Cover the electronics in the nose of a cargo drone against rain, sun and a 12 m/s airstream. Measure forward from the aircraft's centre, sideways from its midline and up from the deck.

- Deck: a foam band under your rim, 46 mm forward at the rear and 160 mm out at the sides. Screw points at 180 forward, 112 out (M5), and at 39 forward, 60 out (4.2 mm thread-forming).
- Contents: boxes and leads up to 27 mm high on the deck, and cameras behind the face.
- Face plate: 94 mm wide, from -102 to +80 in height, about 338 forward. Its two upper screws, 2.9 mm thread-forming, need a hold 35 mm out at +67.
- The frame fills everything below the deck up to 195 mm forward. Ahead of it, a floor at -84 closes the nose.
- A radar neck of 52 mm leaves one side at 278 forward, -37 high. The radar's round cover, 110 mm across, stands 0.5 mm off that side and keeps rain out of the opening round the neck.
- On each side, leads pass through a rubber gland that stays on the deck, 62 to 105 forward and 16.5 high. Your edge closes round it.

It must lift off without unplugging anything. 200 a year.

Everything that passes the hood's sides gets an opening that runs out at the bottom edge: an arched slot for the radar's neck, 55 mm wide beside it and 58 at the foot, and a notch on each side for the leads. So the hood lifts straight up, and it leaves the mould the same way.

I mould it in ASA, which stands sun and rain unpainted, with a 2.5 mm wall and 0.6 degrees of draft on the sides. A tower 94 mm wide meets the face plate and leaves height for the cameras. Low, rounded shoulders spread from it over the boxes to the foam band. The front is left open for the face plate, and two small blocks inside the tower take its upper screws.

Behind 197 mm forward the hood stops at deck height; ahead it reaches down to the floor. Four lugs at the edge, 14 mm wide and 4 mm thick, take the screws and press the rim on the foam. A raised panel runs along the tower's top.

CAD program (build123d, mm):

```python
"""Hood. The origin is below the aircraft's centre: forward is -y, and the deck's top, from which the brief measures up, is z = 782."""

import math
from collections import namedtuple
from build123d import *

def sin(degrees):
    return math.sin(math.radians(degrees))


def cos(degrees):
    return math.cos(math.radians(degrees))


def tan(degrees):
    return math.tan(math.radians(degrees))


def oblong(x0, x1, y0, y1, r=0):
    (x0, x1), (y0, y1) = sorted((x0, x1)), sorted((y0, y1))
    return [(x0, y0, r), (x1, y0, r), (x1, y1, r), (x0, y1, r)]


def centred(length, width, r=0, x=0):
    return oblong(x - length / 2, x + length / 2, -width / 2, width / 2, r)


Holes = namedtuple("Holes", "at along d depth kind")
PITCH = {3: 0.5, 4: 0.7, 5: 0.8, 6: 1, 8: 1.25, 10: 1.5}  # ISO metric coarse
CLEAR = {3: 3.4, 4: 4.5, 5: 5.5, 6: 6.6, 8: 9}  # ISO 273 medium
PILOT = {2.9: 2.3, 4.2: 3.3}  # holes for thread-forming screws
DRILL_POINT = 140
DRAFT = 0.6  # on the deep walls of mouldings; short ones have 1 or more
RIB_DRAFT = 0.55
UP = (0, 0, 1)
EAST = (1, 0, 0)
NORTH = (0, 1, 0)
BOTH = (-1, 1)
ARM_Z = 738
FRAME = 180
BEAM_W = 30
BEAM_H = 80
DECK_Z, KEEL_Z, BEAM_OUT = ARM_Z + BEAM_H / 2, ARM_Z - BEAM_H / 2, FRAME + BEAM_W / 2
HOOD_BOLT_X = 112
DECK_T = 4
HOOD_WALL, HOOD_SEAT_Z, HOOD_BACK_Y, TOWER_W, TOWER_R = 2.5, DECK_Z + DECK_T, -46, 94, 10
FACE_Y = -338
FACE_Z = 776
FACE_LEAN = 5
TOWER_TOP_Z, TOWER_CREST, TOWER_FOOT = 862, (-236, 873), (-132, 807)
SPINE_W, SPINE_H, SPINE_END_Y = 36, 1.2, -168  # a raised panel along the tower's top
CHEEK_X, CHEEK_Y, WING_X, WING_Y, SHOULDER_R, COVE_R = 99, (-224, -205), 160, (-165, -156), 14, 7
SHOULDER_Y, SHOULDER_PITCH = -275, 35
SHOULDER_ROWS = [(764, 756), (791, 780), (808, 795), (817.5, 802), (821, 804), (822, 804), (822, 804), (822, 804)]  # the height in the middle and at the side, row by row
HUMP = [(170, 0), (148, 0), (122, 0.08), (96, 0.45), (70, 0.88), (40, 1), (0, 1)]  # x, and the share of the middle's rise there
FACE_BOLTS, FACE_LUG_W, FACE_LUG_L = [(35 * a, 73 * b) for a in BOTH for b in BOTH], 5.4, 10.5
RADAR_Y = -278
RADAR_Z = 745
RADAR_NECK_D = 52
HOOD_REAR_BOLTS, HOOD_LUG_W, HOOD_LUG_T = [(60 * a, HOOD_BACK_Y + 7) for a in BOTH], 14, 4
DECK_HALF_W = 167
PORT_X = 155
PORT_Y = (-105, -62)
PORT_TOP_Z = 798.5


def rounded_path(points, closed=True):
    """Lines through (x, y) or (x, y, corner radius), with an arc at each rounded corner: (start, end) and (start, middle, end)."""
    corners = []
    for k, point in enumerate(points):
        here = Vector(*point[:2])
        if len(point) < 3 or not point[2]:
            corners.append((here,))
            continue
        back, on = ((Vector(*points[j % len(points)][:2]) - here).normalized() for j in (k - 1, k + 1))
        half = math.degrees(math.acos(back.dot(on))) / 2
        run = point[2] / tan(half)
        corners.append((here + back * run, here + (back + on).normalized() * point[2] * (1 / sin(half) - 1), here + on * run))
    parts = []
    for corner, following in zip(corners, corners[1:] + corners[:closed]):
        parts += [corner] * (len(corner) == 3) + [(corner[-1], following[0])] * ((following[0] - corner[-1]).length > 1e-6)
    return parts


def outline(points, plane=Plane.XY):
    """A sketch from corners (x, y) or (x, y, radius)."""
    with BuildSketch(plane) as sketch:
        with BuildLine():
            for part in rounded_path(points):
                (Line if len(part) == 2 else ThreePointArc)(*part)
        make_face()
    return sketch.sketch


def mirrored(half):
    """The whole of an outline that is symmetric about its y axis."""
    return [*half, *[(-p[0], *p[1:]) for p in reversed(half) if p[0]]]


def grown(points, start, end, axis="z", mode=Mode.ADD):
    """Extrudes corners along x (y, z), y (x, z) or z (x, y)."""
    plane, way = {"x": (Plane.YZ.offset(start), EAST), "y": (Plane.XZ.offset(-start), NORTH), "z": (Plane.XY.offset(start), UP)}[axis]
    extrude(outline(points, plane), end - start, dir=way, mode=mode)


def cut(points, start, end, axis="z"):
    grown(points, start, end, axis, Mode.SUBTRACT)


def drafted(points, start, end, angle=1, mode=Mode.ADD, axis="z"):
    """Extrudes corners as grown does, narrowing from start to end."""
    plane, way = {"x": (Plane.YZ.offset(start), EAST), "y": (Plane.XZ.offset(-start), NORTH), "z": (Plane.XY.offset(start), UP)}[axis]
    extrude(outline(points, plane), abs(end - start), dir=Vector(way) * (end - start), taper=angle, mode=mode)


def inset_by(points, by):
    """The corners of an outline, moved inward."""
    spots = [Vector(*p[:2]) for p in points]
    turn = math.copysign(1, sum(a.cross(b).Z for a, b in zip(spots, spots[1:] + spots[:1])))
    corners = []
    for k, point in enumerate(points):
        come, go = (spots[k] - spots[k - 1]).normalized(), (spots[(k + 1) % len(spots)] - spots[k]).normalized()
        at = spots[k] + Vector(0, 0, turn).cross(come + go) * (by / (1 + come.dot(go)))
        radius = point[2] if len(point) > 2 else 0
        corners.append((at.X, at.Y, radius and max(radius - by * turn * math.copysign(1, come.cross(go).Z), 0.5)))
    return corners


def pegs(at, along, d, length, mode=Mode.ADD):
    with Locations(*[Plane(p, z_dir=along) for p in at]):
        Cylinder(d / 2, length, align=(Align.CENTER, Align.CENTER, Align.MIN), mode=mode)


def drilled(rows):
    """Cuts rows of holes. A blind thread has three pitches of core hole under it, and a blind hole ends in the drill's point."""
    for at, along, d, depth, kind in rows:
        pegs(at, along, d, depth, Mode.SUBTRACT)
        if kind == "tap":
            d, depth = round(d - PITCH[d], 2), depth + 3 * PITCH[d]
            pegs(at, along, d, depth, Mode.SUBTRACT)
        if kind in ("tap", "blind"):
            with Locations(*[Plane(Vector(p) + Vector(along) * depth, z_dir=along) for p in at]):
                Cone(d / 2, 0, d / 2 / tan(DRILL_POINT / 2), align=(Align.CENTER, Align.CENTER, Align.MIN), mode=Mode.SUBTRACT)


FACE = Plane((0, FACE_Y, FACE_Z), x_dir=EAST, z_dir=(0, -cos(FACE_LEAN), -sin(FACE_LEAN)))
WING_PLAN = [(CHEEK_X, WING_Y[0], 10), (WING_X, WING_Y[1], 24)]
SHOULDER_PLAN = [(28, SHOULDER_Y + 7, 20), (28, CHEEK_Y[0], 8), (CHEEK_X, CHEEK_Y[1], 18), *WING_PLAN, (WING_X, HOOD_BACK_Y + 10)]
TOWER_AHEAD_Y = FACE_Y - 12
TOWER_TOP = [(TOWER_AHEAD_Y, TOWER_TOP_Z), (*TOWER_CREST, 30), TOWER_FOOT]
HOOD_BOLTS = [(HOOD_BOLT_X * a, -FRAME) for a in BOTH]
HOOD_HOLES, CHIN_FACE_HOLES = ([Holes([tuple(FACE.from_local_coords((x, v, 0))) for x, v in FACE_BOLTS if v * b > 0], tuple(-FACE.z_dir), PILOT[2.9], FACE_LUG_L + 2, "through")]
                               for b in (1, -1))


def tower_solid(wall):
    """It runs on past the face."""
    low, high, half = KEEL_Z - wall, TOWER_CREST[1], TOWER_W / 2 - wall
    side = inset_by([(TOWER_AHEAD_Y, low - wall), *TOWER_TOP, (TOWER_FOOT[0], low - wall)], wall)
    with BuildPart() as tower:
        grown(side, -TOWER_W, TOWER_W, "x")
        grown(mirrored([(half + wall * tan(DRAFT), low), (half - (high - KEEL_Z) * tan(DRAFT), high)]), 2 * FACE_Y, 0, "y", Mode.INTERSECT)
        fillet([edge for edge in tower.edges() if abs(edge.center().X) > half - 3 and min(v.Z for v in edge.vertices()) > DECK_Z], TOWER_R - wall)
    return tower.part


def shoulder_solid(wall):
    """Cheeks, hump and wings."""
    low, out, back, sections = KEEL_Z - wall, HUMP[0][0], HOOD_BACK_Y - wall, []
    for k, (middle, side) in enumerate(SHOULDER_ROWS):
        with BuildSketch(Plane.XZ.offset(-SHOULDER_Y - k * SHOULDER_PITCH - 0.3 * wall)) as section:
            with BuildLine():
                top = Spline(*mirrored([(x, side + (middle - side) * share - wall) for x, share in HUMP]))
                Polyline(top @ 1, (-out, low - 1), (out, low - 1), top @ 0)
            make_face()
        sections.append(section.sketch)
    with BuildPart() as solid:
        loft(sections)
        drafted(inset_by(mirrored(SHOULDER_PLAN), wall - (HOOD_SEAT_Z - low) * tan(DRAFT)), low, TOWER_TOP_Z, DRAFT, Mode.INTERSECT)
        fillet([edge for edge in solid.edges() if min(v.Z for v in edge.vertices()) > RADAR_Z and edge.center().Y < HOOD_BACK_Y], SHOULDER_R - wall)
        cut([(back + (HOOD_SEAT_Z - z) * tan(DRAFT), z) for z in (600, 900)] + [(0, 900), (0, 600)], -out, out, "x")
    return solid.part


def hood_solid(wall):
    """The hood as one solid, or with a wall the room inside."""
    tower, shoulders = tower_solid(wall), shoulder_solid(wall)
    with BuildPart() as solid:
        add(tower)
        add(shoulders)
        fillet([edge for edge in solid.edges(Select.NEW) if edge.center().Z > KEEL_Z + 1], COVE_R + wall)
    return solid.part


def tower_top(lift):
    """The line of the tower's top, lifted; it runs out at both ends."""
    (crest_y, crest_z), (foot_y, foot_z) = TOWER_CREST, TOWER_FOOT
    end_z = crest_z + (foot_z - crest_z) * (SPINE_END_Y - crest_y) / (foot_y - crest_y)
    return [(FACE_Y, TOWER_TOP_Z + 1 + min(lift, 0)), (crest_y, crest_z + lift, 30), (SPINE_END_Y, end_z - 0.3 + min(lift, 0))]


def face_lug(x, v):
    """The plan of a block that takes a face screw; it runs on past the face."""
    return oblong(x - FACE_LUG_W / 2, x + FACE_LUG_W / 2, FACE.from_local_coords((x, v, 3)).Y, FACE.from_local_coords((x, v, -FACE_LUG_L)).Y, 1)


def hood_lugs():
    half, back = HOOD_LUG_W / 2, HOOD_BACK_Y - HOOD_WALL / 2
    return ([oblong(math.copysign(CHEEK_X - HOOD_WALL / 2, x), x + math.copysign(half, x), y - half, y + half, 1) for x, y in HOOD_BOLTS]
            + [oblong(x - half, x + half, back, y + half, 1) for x, y in HOOD_REAR_BOLTS])


def frame_room():
    """What the hood leaves to the frame and the deck."""
    with BuildPart() as room:
        drafted(oblong(-2 * WING_X, 2 * WING_X, -BEAM_OUT - 2.5, 0), KEEL_Z - 1, HOOD_SEAT_Z)
    return room.part


def hood_moulding():
    """Open below, and ahead, where the face plate shuts it."""
    outside, room, within, frame, neck = hood_solid(0), hood_solid(HOOD_WALL), tower_solid(1), frame_room(), RADAR_NECK_D / 2 + 1
    with BuildPart() as lugs:
        for x, v in FACE_BOLTS[1::2]:
            drafted(face_lug(x, v), TOWER_CREST[1], FACE_Z + v - 4, RIB_DRAFT)
        add(within, mode=Mode.INTERSECT)
    with BuildPart() as hood:
        add(outside)
        add(room, mode=Mode.SUBTRACT)
        add(lugs.part)
        grown([*tower_top(SPINE_H), *tower_top(-SPINE_H)[::-1]], -SPINE_W / 2, SPINE_W / 2, "x")
        extrude(outline(centred(2 * TOWER_W, 4 * TOWER_W), FACE), 30, mode=Mode.SUBTRACT)
        add(frame, mode=Mode.SUBTRACT)
        cut([(RADAR_Y - neck - 2, KEEL_Z - 1), (RADAR_Y + neck + 2, KEEL_Z - 1), (RADAR_Y + neck, RADAR_Z + neck, neck), (RADAR_Y - neck, RADAR_Z + neck, neck)], 20, TOWER_W, "x")
        for a in BOTH:
            drafted(oblong(a * (PORT_X - 2), a * DECK_HALF_W, PORT_Y[0] - 0.3, PORT_Y[1] + 0.3), HOOD_SEAT_Z, PORT_TOP_Z, mode=Mode.SUBTRACT)
        for plan in hood_lugs():
            drafted(plan, HOOD_SEAT_Z, HOOD_SEAT_Z + HOOD_LUG_T)
        for spots, d in ((HOOD_BOLTS, CLEAR[5]), (HOOD_REAR_BOLTS, CLEAR[4])):
            pegs([(x, y, HOOD_SEAT_Z) for x, y in spots], UP, d, HOOD_LUG_T, Mode.SUBTRACT)
    return hood.part


moulding = hood_moulding()
with BuildPart() as hood:
    add(moulding)
    drilled(HOOD_HOLES)

result = hood.part
```
